Forefinger trigger for a hand-held dosing instrument, 3,000 a year. Everything is measured from its pivot, in mm: u forward, toward the finger, and v up.

- Pivot: two 3 mm pegs, one from each housing half, ends 6.4 apart.
- Housing front: 2 thick, outer face at u 5.2. Its window is 10.6 wide, from v −23.4 to 3.3.
- Snap switch: plunger tip at u −2.6, v −8, pressed backward; clicks at 0.8 of 1.9 travel, 0.75 N.
- Return spring: Ø4 outside, Ø3.2 inside, along u at v −16.5, from u −4.6 to 8.4 at rest; 1.5 N there, plus 0.44 N for each mm.
- A housing rib stops the trigger after 8°, at u 1.7, v −19.8 on its back. At rest it may stop against the inside of the front wall.

The finger should feel 2 to 5 N. Gloved hands, ethanol wiping.

A nose 8 mm below the pivot moves 8 × tan 8° = 1.1 mm in the full swing, which passes the switch's click at 0.8 mm and spares its end stop.

The finger presses about 11.5 mm from the pivot. At rest it feels 1.5 × 16.5 / 11.5 = 2.2 N. At the stop the spring gives 2.5 N, and with the switch the finger feels (2.5 × 16.5 + 0.75 × 8) / 11.5 = 4.1 N.

Acetal runs dry on the pegs, in a 3.2 mm bore, and stands ethanol. The body is 10 mm wide. Its face leans outward toward the bottom, with edges rounded for the finger. A lug below the window catches behind the front wall and sets the rest position.

Moulded solid, it would sink, so two pockets open from behind and leave side walls of about 1.5 mm. The web between them backs the nose. In the lower pocket a spigot, 2.9 mm at its root, centres the spring.

The model, in FreeCAD:

```python
"""Trigger, with a lug inside the wall and a nose on the switch.

x runs forward and y up, like u and v, but the pivot lies at x -0.9, y 95.5: u = x + 0.9, v = y - 95.5.
"""

import math

import FreeCAD as App
import Part
from FreeCAD import Vector

WALL = 2
COVE = 0.7  # inside corners of the thin mouldings, half their wall
HALF = 12.5
GRIP_FRONT = 4.3
PEG = 3
TRIGGER_HALF, TRIGGER_LOW, TRIGGER_HIGH, TRIGGER_FRONT = 5, 73.5, 98.5, 11.5
TRIGGER_PIVOT = (-0.9, 95.5)
TRIGGER_BACK = 0.8
TRIGGER_NOSE = (-3.5, 87.5)
TRIGGER_SEAT = (-5.5, 79)
TRIGGER_SPRING = dict(wire=0.4, outer=4, active_coils=11, free_length=16.5, fitted_length=13)
DRAFT = math.tan(math.radians(0.6))


def span(x, y0, y1, half):
    """A rectangular wire across the x axis."""
    return Part.makePolygon([Vector(x, y0, -half), Vector(x, y1, -half), Vector(x, y1, half),
                             Vector(x, y0, half), Vector(x, y0, -half)])


def outline(corners, inset, z):
    """A wire at height z through counterclockwise (x, y, radius) corners, moved in by inset."""
    points = [Vector(px, py, z) for px, py, r in corners]
    path = []
    for i, (px, py, r) in enumerate(corners):
        before = (points[i] - points[i - 1]).normalize()
        after = (points[(i + 1) % len(points)] - points[i]).normalize()
        inward = Vector(-before.y - after.y, before.x + after.x, 0)
        p = points[i] + inward * (inset / (1 + before.dot(after)))
        if r:
            r += -inset if before.cross(after).z > 0 else inset
            turn = before.getAngle(after) / 2
            reach = r * math.tan(turn)
            middle = p + (after - before).normalize() * (r / math.cos(turn) - r)
            path.append([p - before * reach, middle, p + after * reach])
        else:
            path.append([p])

    edges = []
    for i, corner in enumerate(path):
        edges.append(Part.LineSegment(path[i - 1][-1], corner[0]).toShape())
        if len(corner) == 3:
            edges.append(Part.Arc(*corner).toShape())
    return Part.Wire(edges)


def nearest(edges, *points):
    return [min(edges, key=lambda e: (e.CenterOfMass - Vector(*p)).Length) for p in points]


def trigger_hollow():
    """Two pockets from behind; the lower one seats the spring on a spigot."""
    seat = TRIGGER_SEAT[0] + TRIGGER_SPRING["fitted_length"]
    inset = (seat + 8) * DRAFT
    half = TRIGGER_HALF - 1.5
    slope = Part.Face(Part.makePolygon([
        Vector(seat, TRIGGER_SEAT[1] + 2.2, -TRIGGER_HALF),
        Vector(seat + 1, TRIGGER_HIGH, -TRIGGER_HALF),
        Vector(2.8, TRIGGER_HIGH, -TRIGGER_HALF),
        Vector(seat, TRIGGER_SEAT[1] + 2.2, -TRIGGER_HALF),
    ])).extrude(Vector(0, 0, 2 * TRIGGER_HALF))
    pockets = []
    for y0, y1 in ((TRIGGER_LOW + 1.7, TRIGGER_NOSE[1] - 0.8), (TRIGGER_NOSE[1] + 0.8, TRIGGER_HIGH - 1.5)):
        pocket = Part.makeLoft([span(-8, y0, y1, half), span(seat, y0 + inset, y1 - inset, half - inset)], True, True)
        pocket = pocket.cut(slope)
        pockets.append(pocket.makeFillet(COVE + 0.1, [e for e in pocket.Edges if e.CenterOfMass.x > -7]))
    spigot = Part.makeCone(1.45, 1.3, 2, Vector(seat, TRIGGER_SEAT[1], 0), Vector(-1, 0, 0))
    return Part.makeCompound(pockets).cut(spigot)


(x, y), (nose, at), lug = TRIGGER_PIVOT, TRIGGER_NOSE, GRIP_FRONT - WALL - 0.02
side = [
    (TRIGGER_BACK, TRIGGER_LOW - 3.2, 0),
    (lug, TRIGGER_LOW - 3.2, 0),
    (lug, TRIGGER_LOW, COVE + 0.1),
    (TRIGGER_FRONT, TRIGGER_LOW, 0),
    (GRIP_FRONT + 0.7, TRIGGER_HIGH, 0),
    (x - 3, TRIGGER_HIGH, 2),
    (x - 3, y - 3, 2),
    (TRIGGER_BACK, y - 3, COVE + 0.1),
    (TRIGGER_BACK, at + 1.2, COVE + 0.1),
    (nose, at + 1.2, 0),
    (nose, at - 1.2, 0),
    (TRIGGER_BACK, at - 1.2, COVE + 0.1),
]
trigger = Part.makeLoft([outline(side, abs(z) * DRAFT, z) for z in (-TRIGGER_HALF, 0, TRIGGER_HALF)], True, True)
trigger = trigger.makeFillet(3.8, nearest(trigger.Edges, *[(8.3, 86, z) for z in (-TRIGGER_HALF, TRIGGER_HALF)]))
trigger = trigger.cut(trigger_hollow())
trigger = trigger.cut(Part.makeCylinder(PEG / 2 + 0.1, 2 * HALF, Vector(x, y, -HALF)))

result = trigger
Part.show(result)
```
